A robot's roller brush has a square tube as its core. One M5 screw, running in along the tube's axis, holds the removable shaft end. This part gives that screw its thread.

- Tube: aluminium 6063-T6, 25 mm square, 2 mm wall. It may be drilled across.
- The shaft end fills the tube to 25 mm from its end. The screw reaches 38 mm in.
- Screw pull: up to 4 kN, tightened and loosened at every change of bristles.
- Bristle segments with a 25.4 mm square bore slide along the outside of the tube, so nothing may stand proud.
- The thread must stay in line when the screw is out.
- Water gets inside. One per robot, 200 a year.

The pull has to go into thin tube walls, and nothing may stick out. A round cross pin does both: it lies across the tube in a drilled hole and is 25 mm long, flush with the outside.

At 15.9 mm across, centred 34 mm from the tube's end, it starts 1 mm behind the shaft end and gives the screw 12 mm of thread. It bears on two 2 mm walls, less its 0.3 mm chamfers: 4,000 / (2 × 1.7 × 15.9) = 74 MPa, which 6063-T6 takes. As a beam loaded in its middle it sees 2,000 × 11.5 = 23,000 N mm. With the M5 hole taken out, about 184 mm³ remain, so the stress is 125 MPa, about half the yield of 303.

A bond keeps the thread in line while the screw is out, and carries no pull. Stainless suits the wet tube. The screw is stainless too, and dry threads of this pair can seize, so at every change they are cleaned and given fresh medium threadlocker, which also lubricates them. The pin is turned and parted from bar with 0.3 mm chamfers, then drilled and tapped across in a jig.

The part in FreeCAD (millimetres):

```python
"""Core nut. Lies across the core, flush with it, and takes the shaft end's screw. The core's walls bear the pull; the bond only keeps it in line.
Origin in its middle, 34 from the core's end; z runs along the pin, x along the screw"""

import FreeCAD as App
import Part
from FreeCAD import Vector

CORE = 25
CORE_NUT_D = 16

ASTERN = Vector(1, 0, 0)

part = Part.makeCylinder((CORE_NUT_D - 0.1) / 2, CORE, Vector(0, 0, -CORE / 2))
part = part.makeChamfer(0.3, [e for e in part.Edges if isinstance(e.Curve, Part.Circle)])
part = part.cut(Part.makeCylinder(5 / 2, 2 * CORE_NUT_D, Vector(-CORE_NUT_D, 0, 0), ASTERN))

result = part
Part.show(result)
```
